Each camera housing of a drone's gimbal is thin plastic, and it sits on the end of a metal pitch shaft. This part goes between them.

- The shaft is 7.96 mm across. The last 12 mm at each end are free. Distances are measured from the inner end of that length.
- At 7 mm the shaft has an M3 thread across it. An M3 x 8 cap screw with a 5.5 mm head goes in there from one side.
- The part stays in the housing for good. The boss round it may be 15 mm across at most.
- The motor turns the camera with up to 0.15 N m, reversing constantly. Any play shows as shake in the picture.
- Housings come off the shaft for repair and must go back at the same angle.
- 120 a year.

Plastic would wear loose on a shaft that keeps reversing, so the fit has to be in metal. I turn a short 6061 bush from bar, 12 mm across and 12 mm long, and ream it to 8 mm. That leaves 0.04 mm on the shaft, and a 0.4 mm lead-in starts it.

The outside is bonded in the housing. A boss of 15 mm then still has about 1.3 mm of plastic round it.

The screw does two jobs. Its head pulls the shaft against one side of the bore, which takes out the clearance, and it sits square on the flat, which fixes the angle. The shank alone would not: in its 3.4 mm hole it has 0.2 mm to each side, about 2° of turn each way. So the clamping has to carry the torque. At the shaft's surface 0.15 N m is 38 N, which at a friction of 0.15 takes 250 N of clamping. An M3 tightened to 0.8 N m gives about 1.3 kN.

The head needs a flat to bear on. Milled 5.2 mm from the axis, the flat is 6 mm wide, just enough for the 5.5 mm head, and leaves 1.2 mm of wall under it. The flat also keeps the bush from turning in its glue. The 3.4 mm screw hole goes through that side only.

The model, in OpenSCAD:

```openscad
// Hub bush. Bonded in a housing, and reamed for the pitch shaft, which enters at z = 0; a screw through its flat clamps and pins it.

$fn = 96;

eps = 0.01;
M3_HOLE = 3.4;
EDGE = 0.4;
PITCH_END = 26;
PITCH_SHAFT_D = 8;
HUB_BUSH_D = 12;
HUB_BUSH_L = 12;
HUB_BUSH_FLAT = 5.2;  // the flat's distance from the axis
HUB_SCREW_X = 21;
HUB_BUSH_SCREW = HUB_SCREW_X - PITCH_END + HUB_BUSH_L;

// A round seat with its lead-in, rising from z = 0 and cleared for some way below it.
module bore(d, depth, above = eps) {
    r = d / 2;
    rotate_extrude()
        polygon([
            [0, -above],
            [r + EDGE + above, -above],
            [r, EDGE],
            [r, depth],
            [0, depth]
        ]);
}

// A hub bush from its end, flat toward -y.
module bush_section() {
    difference() {
        circle(d = HUB_BUSH_D);
        translate([0, -HUB_BUSH_FLAT - 1])
            square([HUB_BUSH_D, 2], center = true);
    }
}

difference() {
    linear_extrude(HUB_BUSH_L)
        bush_section();
    bore(PITCH_SHAFT_D, HUB_BUSH_L + eps);
    translate([0, 0, HUB_BUSH_SCREW])
        rotate([90, 0, 0])
            cylinder(d = M3_HOLE, h = HUB_BUSH_D);
}
```
